The middle section of a 23 × 12 mm servo body joins a cup at z = 8.6 mm and a cover at 19.8, with four M1.2 screws through all three at x ±10.4, y ±4.9 (origin: middle of the body's base). From below it takes a 12 × 15 mm motor at x = −5, front face at 18.4, with a 4 mm pilot, two M1.2 threads at y ±3.8 and a 2.9 mm pinion reaching 20.2, and an 8 × 4 mm potentiometer centred at x = 5.75, with a flat 3.15 mm from its axis towards +x, pressed upward by a 1 mm rubber pad, squeezed to 0.8, on a retainer plate that two M1.2 screws at x = 2, y ±3.4 hold against a face at z = 10.6; from above, a 7 × 2 mm bearing at x = 5.75, z = 16 to 18, and bushes with 2.42 mm shanks at x = −0.55 and −6.2, flanges at 19.3 and 21.75. The first wheel, 7.1 mm across, turns about x = −0.55 with its underside at z = 19.55; the second, 9.2 mm across, about x = −6.2 with its underside at 20.25 and a 5.4 mm hollow up to 22. The cover's opening is a slot 10.6 mm wide, its round ends centred at x = ±5.75; the cup's is 10.6 mm wide too. At ±100° from +x it stops a 1.8 mm wide finger, 4.3 mm in radius about x = 5.75 and with its underside at z = 19.3, against 0.61 N m; 5,000 a year are needed, in a red that can't chip.

One piece has to hold every axis, so a deck crosses the body between motor and gears. I mill it from 6061-T6, which anodises bright red. The layer adds 0.01 mm a side, which would raise the bearing's press from 0.01 to 0.03 mm and the bushes' from 0.02 to 0.04, so their seats and the motor's pilot seat must be masked. The motor's pilot seat and the centre bush's seat are cut in one clamping, because they set the first gear's distance.

The second bush lies 1.2 mm from the motor's axis, right over its pinion. A tower 5 mm across lifts it clear, with room for the pinion hollowed out below.

The motor's 12.1 mm bore breaks through the 12 mm body, so each break becomes a window 3.6 mm wide with wall edges of 0.22 mm. The bearing stands on a 0.6 mm web, with the potentiometer's keyed pocket beneath. Flat walls in the deck meet the finger.

The deck rises up to 1 mm above the upper joint and locates the cover. Two lips, 0.8 mm deep, locate the cup.

CAD program (build123d, mm):

```python
"""Middle case."""

import math
from build123d import *

LENGTH = 23
WIDTH = 12
CORNER_R = 0.8
LOW_SEAM, TOP_SEAM = 8.6, 19.8
EDGE, FINE_EDGE, LEAD_IN = 0.2, 0.1, 0.3
PILOT_FIT, LIP_FIT = 0.02, 0.03  # play a side, of which the anodising takes 0.01: the deck's pilot locates the cover, the lips locate the cup
PRESS = 0.01
WINDOW_W = 3.6
WINDOW_TOP = 18.6
LINTEL_Y, LINTEL_R = 4.6, 1.5  # the window's top runs out in the motor's seat
SCREW_X = 10.4
SCREW_Y = 4.9
SCREW_D = 1.2
SCREW_PITCH = 0.25
SCREW_CLEAR = 1.3
CORNERS = [(sx * SCREW_X, sy * SCREW_Y) for sx in (-1, 1) for sy in (-1, 1)]
FIRST_CENTRES, MIDDLE_CENTRES, LAST_CENTRES = 4.45, 5.65, 6.3
MOTOR_X = -5
CENTRE_X = MOTOR_X + FIRST_CENTRES
TOWER_X = CENTRE_X - MIDDLE_CENTRES
OUTPUT_X = CENTRE_X + LAST_CENTRES
TRAVEL, OVERTRAVEL = 90, 10  # each way: the controller's range, and from there to the stops
DECK_UNDER, DECK_TOP, LOW_DECK, DECK_STEP_X = 18.4, 20.8, 20.1, -1.3  # the deck steps down under the second wheel
RECESS_Z, RECESS_D, ROOM_R = 19.3, 7.6, 5.3
TOWER_D, TOWER_TOP, TOWER_SEAT = 5, 21.75, 20.2
PINION_ROOM_D, PINION_ROOM_TOP = 3.2, 20.4
STOP_W = 1.8
SWEEP_R, SWEEP_Z, SWEEP_CORNER = 4.8, 19.1, 0.5  # the finger's room in the deck
BUSH_SEAT = 2.4
LOWER_BEARING, LOWER_Z = (4, 7, 2), 16  # MR74, static rating 115 N
DECK_SEAT_D = LOWER_BEARING[1] - PRESS
DECK_SEAT_TOP = LOWER_Z + LOWER_BEARING[2]
LOWER_RELIEF_D = 5.8
WELL_D, WEB_T = 7.2, 0.6  # the lower bearing's way in, and the web that it stands on
MOTOR_BORE = 12.1
PILOT_D = 4
PILOT_SEAT = 0.55
MOTOR_SCREW_Y, MOTOR_SCREW_SEAT, COUNTERBORE = 3.8, 19.25, 2.2
MOTOR_SCREWS = [(MOTOR_X, s * MOTOR_SCREW_Y) for s in (-1, 1)]
POT_D, POT_H, POT_FLAT, POT_R, POT_PLAY = 8, 4, 3.15, 2.1, 0.05
POT_TOP = LOWER_Z - WEB_T
POT_Z = POT_TOP - POT_H
PAD_T = 1
PAD_SQUEEZE = 0.2
BAY_TOP = POT_Z - PAD_T + PAD_SQUEEZE
RETAINER_X = 2
RETAINER_Y = 3.4
RETAINER_THREAD, RETAINER_DRILL = 2.5, 3.3
RETAINER_SCREWS = [(RETAINER_X, s * RETAINER_Y) for s in (-1, 1)]
END_WALL_X, BAY_Y, BAY_R = 10.3, 4.7, 2.1  # in the middle case
VAULT_X, VAULT_TOP = 3.6, 13.6  # the bay rises beyond the retainer's screws, to lighten the case
LIP_FROM, LIP_TO, LIP_H = -0.5, 7, 0.8
CUP_Y = 5.3
UP = (Align.CENTER, Align.CENTER, Align.MIN)
DOWN = (Align.CENTER, Align.CENTER, Align.MAX)


def level(z):
    return Plane.XY.offset(z)


def polar(r, degrees):
    return r * math.cos(math.radians(degrees)), r * math.sin(math.radians(degrees))


def finger_sweep():
    """The room of the stop finger; its two end walls lie flat on the finger's flanks."""
    with BuildSketch(mode=Mode.PRIVATE) as outline:
        Circle(SWEEP_R)
        wall, corner = TRAVEL + OVERTRAVEL, -STOP_W / 2 / math.sin(math.radians(TRAVEL + OVERTRAVEL))
        x, y = polar(2 * SWEEP_R, wall)
        Polygon((corner, 0), (corner + x, y), (-2 * SWEEP_R, 0), (corner + x, -y), align=None, mode=Mode.SUBTRACT)
        fillet(outline.vertices().group_by(Axis.X)[0], SWEEP_CORNER)
    return outline.sketch


def gear_room(inset=0):
    with BuildSketch(mode=Mode.PRIVATE) as outline:
        SlotCenterToCenter(2 * OUTPUT_X, 2 * (ROOM_R - inset))
    return outline.sketch


def pot_outline(play=0):
    with BuildSketch(mode=Mode.PRIVATE) as outline:
        Circle(POT_D / 2 + play)
        with Locations((POT_FLAT + play, 0)):
            Rectangle(POT_D, POT_D, align=(Align.MIN, Align.CENTER), mode=Mode.SUBTRACT)
        fillet(outline.vertices().group_by(Axis.X)[-1], POT_R + play)
    return outline.sketch


with BuildPart() as case:
    with BuildSketch(level(LOW_SEAM)):
        RectangleRounded(LENGTH, WIDTH, CORNER_R)
    extrude(amount=TOP_SEAM - LOW_SEAM)
    # The raised deck is the cover's pilot; two lips are the cup's
    with BuildSketch(level(TOP_SEAM)):
        add(gear_room(PILOT_FIT))
    extrude(amount=DECK_TOP - TOP_SEAM)
    chamfer(case.edges().group_by(Axis.Z)[-1], EDGE)
    with Locations((DECK_STEP_X, 0, LOW_DECK)):
        Box(LENGTH, WIDTH, DECK_TOP - LOW_DECK, align=(Align.MAX, Align.CENTER, Align.MIN), mode=Mode.SUBTRACT)
    with Locations(((LIP_FROM + LIP_TO) / 2, 0, LOW_SEAM)):
        Box(LIP_TO - LIP_FROM, 2 * (CUP_Y - LIP_FIT), LIP_H, align=DOWN)
    chamfer(case.edges().group_by(Axis.Z)[0].filter_by(Axis.X), LEAD_IN)
    with Locations((TOWER_X, 0, LOW_DECK)):
        Cylinder(TOWER_D / 2, TOWER_TOP - LOW_DECK, align=UP)
    # From above: recess for the first wheel, room for the stop finger, seats of the lower bearing and the bushes, motor screws
    with Locations((CENTRE_X, 0, RECESS_Z)):
        Cylinder(RECESS_D / 2, TOWER_TOP - RECESS_Z, align=UP, mode=Mode.SUBTRACT)
    with BuildSketch(level(SWEEP_Z)), Locations((OUTPUT_X, 0)):
        add(finger_sweep())
    extrude(amount=DECK_TOP - SWEEP_Z, mode=Mode.SUBTRACT)
    with BuildSketch(Plane.XZ), Locations((OUTPUT_X, 0)):
        Polygon((0, POT_TOP), (LOWER_RELIEF_D / 2, POT_TOP), (LOWER_RELIEF_D / 2, LOWER_Z), (DECK_SEAT_D / 2, LOWER_Z), (DECK_SEAT_D / 2, DECK_SEAT_TOP),
                (WELL_D / 2, DECK_SEAT_TOP + (WELL_D - DECK_SEAT_D) / 2), (WELL_D / 2, DECK_TOP), (0, DECK_TOP), align=None)
    revolve(axis=Axis((OUTPUT_X, 0, 0), (0, 0, 1)), mode=Mode.SUBTRACT)
    for x, mouth, end in ((CENTRE_X, RECESS_Z, DECK_UNDER), (TOWER_X, TOWER_TOP, TOWER_SEAT)):
        with Locations((x, 0, mouth)):
            Cylinder(BUSH_SEAT / 2, mouth - end, align=DOWN, mode=Mode.SUBTRACT)
            Cone(BUSH_SEAT / 2, BUSH_SEAT / 2 + FINE_EDGE, FINE_EDGE, align=DOWN, mode=Mode.SUBTRACT)
    with Locations(*[(x, y, LOW_DECK) for x, y in MOTOR_SCREWS]):
        CounterBoreHole(SCREW_CLEAR / 2, COUNTERBORE / 2, LOW_DECK - MOTOR_SCREW_SEAT, LOW_DECK - DECK_UNDER)
    with Locations(*[(x, y, LOW_SEAM) for x, y in CORNERS]):
        Cylinder(SCREW_CLEAR / 2, TOP_SEAM - LOW_SEAM, align=UP, mode=Mode.SUBTRACT)
    # From below: motor bore with its windows, pilot seat and room for the pinion
    with BuildSketch(level(LOW_SEAM)):
        with Locations((MOTOR_X, 0)):
            Circle(MOTOR_BORE / 2)
            Rectangle(WINDOW_W, 2 * WIDTH)
    extrude(amount=DECK_UNDER - LOW_SEAM, mode=Mode.SUBTRACT)
    with BuildSketch(level(DECK_UNDER)), Locations((MOTOR_X, 0)), GridLocations(0, 2 * LINTEL_Y + WIDTH, 1, 2):
        RectangleRounded(WINDOW_W, WIDTH, LINTEL_R)
    extrude(amount=WINDOW_TOP - DECK_UNDER, mode=Mode.SUBTRACT)
    with Locations((MOTOR_X, 0, DECK_UNDER)):
        Cylinder(PILOT_D / 2, PILOT_SEAT, align=UP, mode=Mode.SUBTRACT)
        Cylinder(PINION_ROOM_D / 2, PINION_ROOM_TOP - DECK_UNDER, align=UP, mode=Mode.SUBTRACT)
    # Keyed pocket for the potentiometer, the bay under it and the retainer's threads
    with BuildSketch(level(BAY_TOP)), Locations((OUTPUT_X, 0)):
        add(pot_outline(POT_PLAY))
    extrude(amount=POT_TOP - BAY_TOP, mode=Mode.SUBTRACT)
    with BuildSketch(level(BAY_TOP)) as bay:
        with Locations((MOTOR_X, 0)):
            Rectangle(END_WALL_X - MOTOR_X, 2 * BAY_Y, align=(Align.MIN, Align.CENTER))
        fillet(bay.vertices().group_by(Axis.X)[-1], BAY_R)
    extrude(amount=LOW_SEAM - LIP_H - BAY_TOP, mode=Mode.SUBTRACT)
    with BuildSketch(level(BAY_TOP)), Locations((VAULT_X, 0)):
        RectangleRounded(END_WALL_X - VAULT_X, 2 * BAY_Y, BAY_R, align=(Align.MIN, Align.CENTER))
    extrude(amount=VAULT_TOP - BAY_TOP, mode=Mode.SUBTRACT)
    with Locations(*[(x, y, BAY_TOP) for x, y in RETAINER_SCREWS]):
        Cylinder(SCREW_D / 2, RETAINER_THREAD, align=UP, mode=Mode.SUBTRACT)
        Cylinder((SCREW_D - SCREW_PITCH) / 2, RETAINER_DRILL, align=UP, mode=Mode.SUBTRACT)

result = case.part
```
